This part closes the opening over a floor robot's dust bin, flush with the deck at z 60 (mm; x forward, z up from the floor under the body's centre). Its recess has a ledge at z 56.5, a front edge bowed through (40.8, 0) and (36.8, ±76.5), and sides through (−38, ±68.8) and (−112, ±57); it runs out through the round rim, of radius 106.5 at z 60. Windows 12.6 wide at y ±42 lead under the deck, whose underside is at z 58.5, as far as x 43.5. At the rear a strike edge stands at x −96, z 45, with 3.4 free ahead of it, and stops on the ledge leave gaps from x −92.1 to −85.9 at y ±42. The bin's cover, at z 57.2, must stay in when the robot is inverted. One finger under the rear edge opens it with about 5 N; a hand may lean on it with 50 N. 200,000 a year.

The lid has to come off with one finger, yet carry 50 N. It is an ABS moulding: a 1.5 mm plate with a skirt down to z 57.2, 0.5 mm clear of the recess at the sides and 0.8 at the front. Four feet on each side stand on the ledge, the rear ones between the stops, with 0.1 mm of play. Two long ribs end 0.2 mm above the bin's cover; they hold the bin in and pass a hand's load to it.

Two tabs reach about 3 mm under the deck and act as the hinge. The rear catch is a 6 mm wide arm, 1.4 thick at its root. Its barb grips 0.7 mm under the strike with a 45° face, so an upward pull cams it free. Over a 14 mm arm that bend strains the root by 1.5 × 1.4 × 0.7/14² = 0.75%, which ABS takes repeatedly. One slide under the skirt forms the barb.

CAD program (build123d, mm):

```python
"""Lid."""

import math
from functools import cache
from build123d import *

WALL = 1.5  # of the ABS mouldings
DRAFT = 1
SIDES = (1, -1)  # left, right
RIB = 1  # thickness of the ribs and feet, behind a face that shows
BODY_R, DECK_R = 115, 106.5
SKIRT_Z, CREASE_Z, LEDGE_Z, DECK_Z = 9, 46.5, 56.5, 60
LID_NOSE, LID_SIDE = 40, [(36, 76), (-38, 68.3), (-112, 56.5)]
LID_SKIRT_Z = 57.2
LID_TAB_Y, LID_TAB_W, LID_TAB_END, LID_PLAY = 42, 12, 42.5, 0.1  # two tabs reach under the deck
CATCH_X = -96
CATCH_Z = 45
CATCH_W = 6
CATCH_T = 1.3
CATCH_BARB = 0.7
LID_FEET = [(-92, 42), (-28, 64), (8, 69), (29, 54)]
LID_FOOT_L = 6
BIN_WALL = 1
BIN_TOP_Z = 56.2
CUT, COMMON = Mode.SUBTRACT, Mode.INTERSECT


def tan(degrees):
    return math.tan(math.radians(degrees))


def prism(sketch, z0, z1, taper=DRAFT):
    """The sketch, true to size at z0, drawn to z1 and narrowing that way by the taper."""
    solid = Solid.extrude(Pos(0, 0, z0) * sketch.face(), (0, 0, z1 - z0))
    if not taper:
        return solid
    walls = [face for face in solid.faces() if abs(face.normal_at().Z) < 0.5]
    return solid.draft(walls, Plane((0, 0, z0), z_dir=(0, 0, z1 - z0)), taper)


def outline(points, radius=0):
    with BuildSketch() as sketch:
        Polygon(*points, align=None)
        if radius:
            fillet(sketch.vertices(), radius)
    return sketch.sketch


def slab(x0, x1, y, width, z0, z1, radius=0, taper=DRAFT):
    """A block from x0 to x1, centred on y."""
    return prism(outline([(x0, y - width / 2), (x1, y - width / 2), (x1, y + width / 2), (x0, y + width / 2)], radius), z0, z1, taper)


def turned(profile, at=(0, 0), rounded=(), radius=1):
    """A profile of (r, z) revolved about an upright axis; the corners listed are rounded."""
    with BuildPart() as part:
        with BuildSketch(Plane.XZ) as sketch:
            Polygon(*profile, align=None)
            if rounded:
                fillet([sketch.vertices().sort_by_distance(profile[k])[0] for k in rounded], radius)
        revolve(axis=Axis.Z)
    return Pos(*at) * part.solid()


def across(points, y0, y1):
    """A profile of (x, z) drawn from y0 to y1."""
    return Solid.extrude(Pos(0, y0, 0) * (Plane.XZ * outline(points).face()), (0, y1 - y0, 0))


def drum(x, r, crease_z, top_r, inset):
    """A drafted skirt, a chamfer and a flat top."""
    crease_r, foot = r - (crease_z - SKIRT_Z) * tan(DRAFT), SKIRT_Z - inset
    slope = math.degrees(math.atan2(crease_r - top_r, DECK_Z - crease_z))
    crease, top = (crease_r - inset, crease_z - inset * tan(slope / 2)), (top_r - inset * tan(45 - slope / 2), DECK_Z - inset)
    return turned([(0, foot), (r - inset + inset * tan(DRAFT), foot), crease, top, (0, top[1])], (x, 0), () if inset else (2, 3))


def lid_side(grow, side):
    return [(x, side * (y + grow)) for x, y in LID_SIDE]


def lid_plan(grow, front):
    """Bowed at the front and sides, and running out past the rear of the body."""
    left, right = ([(x + front * (k == 0), y) for k, (x, y) in enumerate(lid_side(grow, s))] for s in SIDES)
    with BuildSketch() as plan:
        with BuildLine():
            ThreePointArc(right[0], (LID_NOSE + front, 0), left[0])
            ThreePointArc(*left)
            Line(left[2], right[2])
            ThreePointArc(*right[::-1])
        make_face()
    return plan.sketch


@cache
def make_lid():
    under, foot = DECK_Z - WALL, LID_SKIRT_Z
    with BuildPart() as lid:
        add(prism(lid_plan(0, 0), DECK_Z, foot, 0))
        chamfer(lid.edges().group_by(Axis.Z)[-1].sort_by(Axis.X)[1:], 0.4)
        add(drum(0, BODY_R, CREASE_Z, DECK_R, 0), mode=COMMON)
        add(prism(lid_plan(-WALL, -WALL), under, LEDGE_Z, 0) & drum(0, BODY_R, CREASE_Z, DECK_R, WALL), mode=CUT)
        for s in SIDES:
            add([slab(x, x + LID_FOOT_L, s * y, RIB, LEDGE_Z, under, taper=0) for x, y in LID_FEET])
            add(slab(-60, 22, s * 30, RIB, BIN_TOP_Z + BIN_WALL + 0.2, under, taper=0))  # keeps the bin in when the robot is turned over
            tab = [(LID_NOSE - 2.3, foot), (LID_TAB_END, foot), (LID_TAB_END, under - 0.5), (LID_TAB_END - 1, under - LID_PLAY), (LID_NOSE - 2.3, under - LID_PLAY)]
            add(across(tab, s * LID_TAB_Y - LID_TAB_W / 2, s * LID_TAB_Y + LID_TAB_W / 2))
        face, tip, z = 0.2, -CATCH_BARB, CATCH_Z - 0.05
        barb = [(face, z + face), (tip, z + tip), (tip, z + tip - 0.4), (face, z - 3), (face + CATCH_T - 0.1, z - 3)]  # it holds by a face of 45 degrees
        catch = [(face - 0.1, under), *barb, (face + CATCH_T + 0.03, under)]
        add(Pos(CATCH_X, 0) * (across(catch, -CATCH_W, CATCH_W) & slab(-3, 3, 0, CATCH_W, under, z - 4)))
    return lid.part


result = make_lid()
```
